- Soft ring that seals a floating ball in a DN40 valve, one on each side of it.
- Sizes are from the ball's centre, along the pipe.
- Ball: 62 mm, polished stainless steel.
- Recess in the pipe end: 50 mm across, its mouth at 22 mm and its floor at 28. Bolting up brings the floor to 27.75, and the ring must take that squeeze.
- The pipe's 38 mm bore must stay clear.
- Load: line pressure of 40 bar pushes the shut ball on the downstream ring. The ball wipes across it at every quarter turn.
- Water, oil and low-pressure steam, up to 150 °C.
- 6,000 a year.

PTFE stands the steam, slides on polished steel and yields enough to seal. A plain ring turned from tube in one chucking needs no tool.

The ring is 49.9 mm outside, an easy fit in the recess, and 38 inside, flush with the pipe. It runs from 20 to 28 mm, so it stands 2 mm proud of the recess and the ball never touches metal. The recess wall backs the other 6 mm against spreading.

Its face is hollowed to the ball's own 62 mm sphere. That gives a contact band from 19 to 23.7 mm radius, or 628 mm² seen along the pipe. At 40 bar the ball pushes with 4 MPa x 1,765 mm² = 7.1 kN, so the band carries 11 MPa. A narrow line contact would creep much faster. At the bore 3.5 mm of PTFE remains behind the ball, and the 0.25 mm squeeze is spread over that and more.

Heat is the weak spot. At 150 °C PTFE keeps only about a third of its cold strength, so the ring as drawn can't be trusted with 11 MPa there. Saturated steam at 150 °C is under 4 bar and puts only 1 MPa on the band, but water or oil at 40 bar and 150 °C is a miss. No other plain ring surely cures that in this recess. Filled PTFE is at best about twice as firm when hot, which by the same reckoning gives some 26 bar. PEEK would bear 11 MPa at 150 °C, but it is too stiff for the squeeze: 0.25 mm on about 6 mm is 4.2%, and at 3.5 GPa that means 146 MPa, past its yield, and the ball would jam. A shorter PEEK ring would need a spring and a seal behind it, and so a new recess in the pipe ends.

The need for 40 bar at 150 °C is therefore still missed, and the lead engineer has to choose. Either the valve is sold and marked for 40 bar cold, falling to about 13 bar at 150 °C, or the pipe ends are redesigned for a sprung PEEK seat and the actuator's torque is checked against its higher friction. Until that is settled, the valve must not go on a line that runs above 13 bar at 150 °C. The model below is the PTFE ring, which suits only the first choice.

The part in CadQuery (millimetres):

```python
"""Seat."""

import cadquery as cq

PLAY = 0.1
BORE = 38
BODY_HALF = 28
BALL = 62
SEAT = 50
SEAT_NOSE = 20


def rod(d, z0, z1):
    """A cylinder from z0 to z1."""
    return cq.Workplane("XY", origin=(0, 0, min(z0, z1))).circle(d / 2).extrude(abs(z1 - z0))


def make_seat():
    return (
        rod(SEAT - PLAY, SEAT_NOSE, BODY_HALF)
        .cut(rod(BORE, 0, BODY_HALF))
        .cut(cq.Workplane("XY").sphere(BALL / 2))
    )


result = make_seat()
```
